- Connects the sole plate in the wearer's right shoe to the ankle hinge of a leg exoskeleton, and works the ankle's springs and stops.
- Origin: the hinge pin's axis, at the middle of the fork's slot.
- Fork: slot 11.2 mm wide, with a flat roof 16.3 mm above the axis. The 12 mm pin (f6, about 11.98 mm) turns in the fork and must be fast in this part.
- Spring plungers: flat, 8 mm across, 18.5 mm ahead of and behind the axis and 1.5 mm inboard of the slot's middle, pressing down through the roof.
- Motion: 15 degrees toes up, 25 down, ending solidly on the roof.
- Sole plate: underside 81 mm below the axis; foot's middle 64.5 mm inboard. At most 8 mm may lie under the plate. Four countersunk M5 screws hold it from above, in pairs 18 mm behind and 36 mm ahead of the axis, 17 mm to each side of the foot's middle.
- Shoe: inner wall 47 mm from the foot's middle, collar 40 mm below the axis. The ankle bone needs 45 mm at axis height.
- Load: 1.24 kN at the foot's middle.
- Ten a year; sweat and dust.

The part has to pass inside the shoe, yet hinge outside the ankle bone. So an 8 mm upright stands 38 to 46 mm from the foot's middle, and just above the collar it steps outward into an 11 mm tongue for the fork.

It is milled from 7075 in two directions: the stepped section first, then the side outline. Sideways bending decides the thickness. At the top of the upright, 1.24 kN x 42 mm on a section 53 x 8 mm gives 92 MPa. The 6 mm tab under the sole plate is 80 mm wide and sees 98 MPa at its root. It has four M5 threads.

Two lobes of 10 mm radius, centred 18.5 mm from the pin, lift the flat plungers. Contact stays near each plunger's middle, and the lever only falls to 17.4 mm at the ends. Beside each lobe a flat land meets the roof squarely at its end of travel. The pin's hole is reamed to 11.95 mm for a press fit.

CAD program (OpenSCAD, mm):

```openscad
// Right foot bracket. X points forward, Y up and Z away from the wearer; the origin is on the pin's axis, 26.5 mm outboard of the middle of the fork's slot.

$fn = 96;
eps = 0.1;

ANKLE_TO_SOLE = 75;
ANKLE_RANGE = [-25, 15];
EASE = 0.3;

INSIDE_R = 6.5;
STIRRUP_Z = -26.5;
STIRRUP_T = 11;
PIN_SEAT = 11.95;
ANKLE_MID = (ANKLE_RANGE[0] + ANKLE_RANGE[1]) / 2;
ANKLE_SWING = (ANKLE_RANGE[1] - ANKLE_RANGE[0]) / 2;
PLUNGER_U = 18.5;
LOBE_R = 10;
BOSS_R = 13;
LAND_END = 27;
VALLEY_R = 2.5;

// The face of the front (1) or rear (-1) plunger.
function plunger_height(ankle, way) = LOBE_R + way * PLUNGER_U * sin(ankle - ANKLE_MID);

FORK_ROOF = plunger_height(ANKLE_RANGE[1], 1);
INSOLE_T = 6;
TAB_T = 6;
FOOT_MID = -91;
SOLE_TAB = [-30, 50, -118];
SOLE_Y = -ANKLE_TO_SOLE - INSOLE_T - TAB_T;
// it stands inside the shoe, and steps out over the collar, clear of the ankle bone
UPRIGHT = [-53, -45];
JOGGLE = [[-34, -17], [-39, -25]];
INSOLE_SCREWS = [for (u = [-18, 36], w = [-17, 17]) [u, FOOT_MID + w]];
INSOLE_SCREW_D = 5;

function turned(points, angle) =
    [for (p = points) [p.x * cos(angle) - p.y * sin(angle), p.x * sin(angle) + p.y * cos(angle)]];

function unit(v) = v / norm(v);

// The arc of radius r that rounds corner p between its neighbours a and b.
function corner_arc(a, p, b, r) =
    let (
        u = unit(a - p),
        v = unit(b - p),
        half = acos(u * v) / 2,
        centre = p + unit(u + v) * r / sin(half),
        start = p + u * r / tan(half) - centre,
        from = atan2(start.y, start.x),
        sweep = sign(cross(p - a, b - p)) * (180 - 2 * half),
        steps = max(2, ceil(abs(sweep) * $fn / 360))
    )
    [for (i = [0 : steps]) centre + r * [cos(from + sweep * i / steps), sin(from + sweep * i / steps)]];

// A polygon with rounded corners; a point's third number is its own radius.
module outline(points) {
    n = len(points);
    corners = [for (p = points) [p[0], p[1]]];
    polygon([
        for (i = [0 : n - 1])
            each len(points[i]) > 2
                ? corner_arc(corners[(i + n - 1) % n], corners[i], corners[(i + 1) % n], points[i][2])
                : [corners[i]]
    ]);
}

// A through hole down from z = 0, with an eased mouth.
module eased_hole(d, depth) {
    r = d / 2;
    mouth = r + EASE;
    rotate_extrude()
        polygon([[0, eps], [mouth, eps], [mouth, 0], [r, -EASE], [r, -depth - eps], [0, -depth - eps]]);
}

// The foot bracket from the side: the boss round the pin, a lobe and a land at each side of it, and the leg down to the sole.
module stirrup_plan() {
    land = turned([[PLUNGER_U * cos(ANKLE_SWING), FORK_ROOF], [LAND_END, FORK_ROOF]], -ANKLE_SWING);
    half = concat(land, [[land[1].x - 1, 0], [22, -14]]);
    front = turned(half, -ANKLE_MID);
    rear = turned([for (p = half) [-p.x, p.y]], -ANKLE_MID);
    leg = [
        [27, -36, 20], [SOLE_TAB[1], -66, 8], [SOLE_TAB[1], SOLE_Y - eps],
        [SOLE_TAB[0], SOLE_Y - eps], [SOLE_TAB[0], -66, 8], [-23, -36, 20]
    ];

    // Rounds the sharp inside corners, as a cutter leaves them.
    offset(r = -VALLEY_R) offset(delta = VALLEY_R)
        union() {
            outline([
                [0, 0], front[0], front[1], front[2], [each front[3], 8],
                each leg,
                [each rear[3], 8], rear[2], rear[1], rear[0]
            ]);
            circle(BOSS_R);
            for (p = turned([[PLUNGER_U, 0], [-PLUNGER_U, 0]], -ANKLE_MID))
                translate(p) circle(LOBE_R);
        }
}

// Its section, over the whole width: the tab under the insole, the upright, the joggle and the tongue.
module foot_bracket_blank() {
    inner = UPRIGHT[0];
    outer = UPRIGHT[1];
    low = STIRRUP_Z - STIRRUP_T / 2;
    high = STIRRUP_Z + STIRRUP_T / 2;
    tab = SOLE_Y + TAB_T;
    top = FORK_ROOF;
    section = [
        [SOLE_Y, SOLE_TAB[2]], [SOLE_Y, outer, 3], [JOGGLE[1][0], outer, INSIDE_R], [JOGGLE[1][1], high, 8],
        [top, high], [top, low], [JOGGLE[0][1], low, INSIDE_R],
        [JOGGLE[0][0], inner, 8], [tab, inner, INSIDE_R], [tab, SOLE_TAB[2]]
    ];
    translate([SOLE_TAB[0] - 2, 0, 0])
        rotate([90, 0, 90])
            linear_extrude(SOLE_TAB[1] - SOLE_TAB[0] + 4)
                outline(section);
}

module foot_bracket() {
    difference() {
        intersection() {
            foot_bracket_blank();
            translate([0, 0, SOLE_TAB[2] - eps])
                linear_extrude(-SOLE_TAB[2] + eps)
                    stirrup_plan();
        }
        translate([0, 0, STIRRUP_Z + STIRRUP_T / 2])
            eased_hole(PIN_SEAT, STIRRUP_T);
        for (p = INSOLE_SCREWS)
            translate([p[0], SOLE_Y, p[1]])
                rotate([90, 0, 0])
                    eased_hole(INSOLE_SCREW_D, TAB_T);
    }
}

foot_bracket();
```
